A thumb pushes this lever forward to open a spectacle clamp by 42°, with up to 10 N. It is fixed to a 1.4 mm steel wire that turns between two ears at x = ±6.7, and with heights measured up the lever from the wire's axis, two torsion springs of 3.2 mm bore and 4.4 mm outside diameter surround the axis from x = ±1.9 to ±6.5 and need support there, while their 0.6 mm ends push the lever backwards at x = ±2.2, heights 2.8 to 3.6, with up to 12 N together when the clamp is holding. At full opening its front lands on a fixed rib 7.4 mm wide; 200,000 are made a year, and it is touched by sweaty hands.

The springs would cock on the bare 1.4 mm wire, so the lever has to be their arbor too. It is stamped from 0.7 mm stainless 304, the wire's own alloy, which suits the weld. Its lower edge curls 240° round the wire. That makes a 2.8 mm tube, 0.4 mm under the springs' bore, and 13.2 mm long, so the ears locate it with 0.2 mm of play.

Above the curl the plate narrows to a 3.2 mm neck between the coils. It then widens to 11.4 mm shoulders, which start at 2.8 mm and take the spring ends. The neck's foot sees 12 N × 2.5 mm = 30 N mm, or 30 / (3.2 × 0.7² / 6) = 115 MPa, about half the yield of annealed sheet.

The thumb tab is half an ellipse, 9.4 mm wide, bent back 30° from the plate, with a rounded rim for the skin.

The model, in FreeCAD:

```python
"""Thumb lever. About the wire's axis, standing upright. Its curl is stamped open and closed on the wire."""

from math import cos, pi, radians, sin
import FreeCAD as App
import Part
from FreeCAD import Vector

PLAY = 0.2
EAR_X0 = 6.7
WIRE_D = 1.4
LEVER_T = 0.7
CURL, OPEN_CURL = 240, 90  # degrees round the wire, closed and as stamped
CURL_W = 2 * EAR_X0 - PLAY
CURL_H = LEVER_T
LIP = radians(CURL - OPEN_CURL) * (WIRE_D + LEVER_T) / 2
TONGUE_W, SHOULDER_W, SHOULDER_H0, SHOULDER_H1 = 3.2, 11.4, 2.8, 3.7
THUMB_W, THUMB_L, KNEE_H = 9.4, 3.8, 5.2
KNEE_ANGLE, KNEE_R = 30, 1.5
closed = True

half = [(CURL_W / 2, 0), (CURL_W / 2, CURL_H), (TONGUE_W / 2, CURL_H), (TONGUE_W / 2, SHOULDER_H0),
        (SHOULDER_W / 2, SHOULDER_H0), (SHOULDER_W / 2, SHOULDER_H1), (THUMB_W / 2, KNEE_H)]
back = WIRE_D / 2 + LEVER_T
knee = Vector(0, back + KNEE_R, KNEE_H)
front = Vector(0, -cos(radians(KNEE_ANGLE)), sin(radians(KNEE_ANGLE)))

# thumb tab with a tumbled rim
root = knee + front * KNEE_R
up = front.cross(Vector(1, 0, 0))
ellipse = Part.Ellipse(root + Vector(THUMB_W / 2, 0, 0), root + up * THUMB_L, root)
arc = Part.ArcOfEllipse(ellipse, 0, pi)
base = Part.LineSegment(arc.EndPoint, arc.StartPoint)
thumb = Part.Face(Part.Wire([arc.toShape(), base.toShape()])).extrude(front * LEVER_T)
rim = [e for e in thumb.Edges if isinstance(e.Curve, Part.Ellipse)]
thumb = thumb.makeFillet(0.2, rim)

# plate: its shoulders take the springs
outline = half + [(-x, h) for x, h in half[::-1]]
points = [Vector(x, back, h) for x, h in outline + outline[:1]]
plate = Part.Face(Part.makePolygon(points)).extrude(Vector(0, -LEVER_T, 0))
corners = [
    e for e in plate.Edges
    if abs(e.tangentAt(e.FirstParameter).y) > 0.99
    and abs(e.CenterOfMass.x) < EAR_X0 - PLAY
    and e.CenterOfMass.z < KNEE_H - PLAY
]
plate = plate.makeFillet(LEVER_T / 2, corners)

bend = Part.makePlane(THUMB_W, LEVER_T, Vector(-THUMB_W / 2, back - LEVER_T, KNEE_H))
bend = bend.revolve(knee, Vector(-1, 0, 0), KNEE_ANGLE)

# curl, which carries both coils
end = Part.makePlane(CURL_W, LEVER_T, Vector(-CURL_W / 2, back - LEVER_T, 0))
curl = end.revolve(Vector(0, 0, 0), Vector(-1, 0, 0), CURL if closed else OPEN_CURL)
if not closed:
    lip = end.extrude(Vector(0, 0, -LIP))
    lip.rotate(Vector(0, 0, 0), Vector(1, 0, 0), -OPEN_CURL)
    curl = curl.fuse(lip)

result = plate.fuse([bend, thumb, curl]).removeSplitter()
Part.show(result)
```
